The suction cups of a pane lifter hang on a ladder-shaped frame with two long members, and this is one of them. Measure along it from its middle.

A centre plate is welded across its back from −245 to +245 mm. Cross members, 60 mm square, are welded to one side at ±225 and ±480 mm, and cup arms of the same section to the other side at ±225 mm.

From each end an outer cup arm plugs in with a square tube, 50 mm across, which reaches in by up to 245 mm. The arm has three settings and stands 675, 735 or 795 mm out. In each setting an M8 thread in its upper side comes to rest at 535 mm.

A 600 kg pane puts 0.74 kN on each end through the outer arm. Outdoor work; 300 a year.

The plug-in arm calls for a hollow member, and its 50 mm section sets the inside. I take a 60 mm square S355 tube with 4 mm walls: 52 mm inside, 2 mm more than the arm, and the outside is level with the 60 mm members welded to it. Paint of 0.1 mm on each face leaves 1.6 mm of that gap. The weld bead inside an ordinary tube could take up the rest and jam the arm, so the tube must be ordered with its inner bead removed.

With the arm fully out, 0.74 kN acts 550 mm beyond the centre plate. That is 0.41 kN m, or 28 N/mm² in this tube. A lighter wall would carry it too, but 4 mm gives the welds something to bite on.

The tube is sawn to 1,120 mm, so the cross members at 480 mm keep 50 mm of tube beyond them for the lock. There, at ±535 mm, a single 9 mm hole goes through the upper wall only. An M8 screw through it draws the arm up against that wall and takes out the play up and down. Toward the pane the 1.6 mm stays: fully out, the arm is held over 125 mm and can tip by about 4 mm at its cups, which are sprung by 6 mm. The sawn ends are broken by 0.3 inside and out, so they don't scrape the arm's paint.

The part in CadQuery (millimetres):

```python
"""Rail. It runs along x from its middle, with y up and its back toward -z."""

import cadquery as cq


def both(size):
    return -size, size


CLEAR = {3: 3.4, 4: 4.5, 5: 5.5, 6: 6.6, 8: 9, 10: 11, 12: 13.5}  # ISO 273 clearance holes
TUBE, TUBE_WALL, TUBE_R = 60, 4, 8
RAIL_HALF = 560
SPIGOT_BOLT_X = 535
EDGE_BREAK = 0.3  # brushed or ground by hand on cut plates and tubes that are too large or flimsy for the tumbler, before welding and coating


def break_ends(tube):
    """Inside and out, at both ends of a tube that is sawn across x."""
    return tube.faces("|X").edges().chamfer(EDGE_BREAK)


def square_bar(size, r):
    return cq.Workplane("YZ").rect(size, size).extrude(RAIL_HALF, both=True).edges("|X").fillet(r)


ACROSS = cq.Plane.named("XZ")  # local z is -y
RAIL_HOLES = [(x, 0) for x in both(SPIGOT_BOLT_X)]

tube = square_bar(TUBE, TUBE_R).cut(square_bar(TUBE - 2 * TUBE_WALL, TUBE_R - TUBE_WALL))
tube = break_ends(tube)
tube = tube.cut(cq.Workplane(ACROSS).pushPoints(RAIL_HOLES).circle(CLEAR[8] / 2).extrude(-TUBE))

result = tube
```
